A payload's corner foot on a motion platform must not hang on the thin deck sheet. This rib takes its load inward to the main plate.

Datum: the deck's underside is z = 0; x runs along the rib from the deck's middle line.

- Inner end: the face of a cross rib at x = 194.
- Main plate, 20 thick under the deck, ends at x = 200 and is welded to the rib.
- Outer end: the rim's inner face at x = 527. The rim reaches down to z = -37, and nothing may hang below it.
- A 12 mm pad with the foot's thread is welded to the rib's side and to the rim; the foot stands at x = 450, 61 mm off that side.
- Foot load: 1.85 kN at full tilt, repeated; about 7.4 kN in a rare emergency stop.
- Sixty a year, outdoors.

The depth is capped by the rim, so I use all 37 mm and find strength in thickness. I count the whole foot load on the rib, as a bare cantilever from the main plate's end; the lever is 450 - 200 = 250 mm. At 20 mm thick, 1850 N gives 1850 x 250 / (20 x 37² / 6) = 101 MPa. An 8 mm rib would see 253, too much for a load that repeats.

An emergency stop would put the bare cantilever at about 400 MPa, over the 345 at which S355 of this thickness yields. So the rib runs on to x = 527 and is welded to the rim, which props its outer end. With that help I estimate about 265 MPa, still to be tested.

The inner end reaches 6 mm under the main plate to meet the cross rib. A notch 6 long and 20 deep lets it pass, and gives a seam to both.

It is laser-cut from 20 mm plate, notch included.

The part in CadQuery (millimetres):

```python
"""Stub rib. It runs from the cross rib (HUB_RIB) to the rim, and is notched under the end of the main plate (SPIDER).

It is drawn lying flat: x is as in the datum, y is the datum's z, with the deck's underside at y = 0, and z runs through the thickness.
"""

import cadquery as cq

DECK_W = 1060
EDGE_H = 40
DECK_T = 3
TOP_PAD_W = 400
SPIDER_T = 20
RIB_T = 8
RIB_H = EDGE_H - DECK_T
RIB_L = DECK_W - 2 * DECK_T
HUB_RIB_YS = (-190, 190)
CORNER_PAD_OUT = RIB_L / 2
STUB_T, STUB_START = 20, HUB_RIB_YS[1] + RIB_T / 2

result = (
    cq.Workplane("XY")
    .moveTo(STUB_START, -RIB_H)
    .lineTo(CORNER_PAD_OUT, -RIB_H)
    .lineTo(CORNER_PAD_OUT, 0)
    .lineTo(TOP_PAD_W / 2, 0)
    .lineTo(TOP_PAD_W / 2, -SPIDER_T)
    .lineTo(STUB_START, -SPIDER_T)
    .close()
    .extrude(STUB_T)
)
```
